In a palletizing robot's elbow, a link turns on a fixed 70 mm pin, and this part holds the link's outer taper roller bearing on that pin. Measured from the outer face of the bearing's inner ring, the pin ends 1 mm below, with shims of 56 to 70 mm diameter filling the gap; the ring's face runs from 72 to 85.6 mm diameter, and the rollers turn outside it. One M12 × 220 socket screw passes through the part and the hollow pin into a thread that starts 186 mm below the datum and is 20 mm deep; it may pull with 70 kN. A fixed-size cover of 90 mm bore turns round the part, with its roof 44 mm above the datum. The space is greased, and 300 are needed a year.

The part must press the inner ring and the shims down together without touching anything that turns. A plain disc does that, turned and drilled from C45 bar. Its 84 mm diameter covers most of the ring's face, stays inside the rollers and leaves 3 mm to the cover all round.

The thickness is 18 mm. With the 220 mm screw and a 2.5 mm washer under its head this leaves 220 − 18 − 2.5 − 186 = 13.5 mm in the thread, more than the screw's diameter and short of the thread's 20 mm floor. At 70 kN the disc bends between the washer and the shims. Across a diameter that is 35,000 N × 14.5 mm over 70.5 × 18²/6 mm³, or about 133 MPa on average, well under the steel's yield. Disc, washer and screw head together stand 32.5 mm high, 11.5 mm below the roof. The hole is a plain 13.5 mm clearance, since the bearing doesn't need the disc to be centred closely.

The washer is there because the disc alone is too soft under the screw head. The hole's 0.8 mm chamfer opens it to 15.1 mm, and the head's flat is only 17.2 mm across, so without a washer 70 kN would rest on 53 mm². That is about 1,300 MPa, where C45 bears about 700: the head would sink in and the screw would lose its pull. The washer has 24 mm diameter, 13 mm bore and 2.5 mm thickness, and is hardened to at least 350 HV. It spreads the load to about 20 mm diameter, or 520 MPa on the disc. The head presses on the washer itself with about 700 MPa, where steel of that hardness bears over 1,000.

The model, in CadQuery:

```python
"""End plate. The datum, the outer face of the bearing's inner ring, is at z = -238; up from it is -z."""

import cadquery as cq

CLEAR = {3: 3.4, 5: 5.5, 6: 6.6, 8: 9, 10: 11, 12: 13.5, 16: 17.5}

WIDTH = 20
LAND = 85  # the pin in the lugs and under the seals
CUP = 16  # z of a cup's back; each cage needs 4 mm behind it
LINK_MIDDLE = -202
END_PLATE_T = 18  # a hardened washer, 24 x 2.5, goes between it and the screw's head
EDGE = 0.8  # chamfer on every outer corner

LINK_CONE = LINK_MIDDLE - (CUP + WIDTH)

result = (
    cq.Workplane("XY", origin=(0, 0, LINK_CONE - END_PLATE_T))
    .circle((LAND - 1) / 2)
    .circle(CLEAR[12] / 2)
    .extrude(END_PLATE_T)
    .edges("%CIRCLE")
    .chamfer(EDGE)
)
```
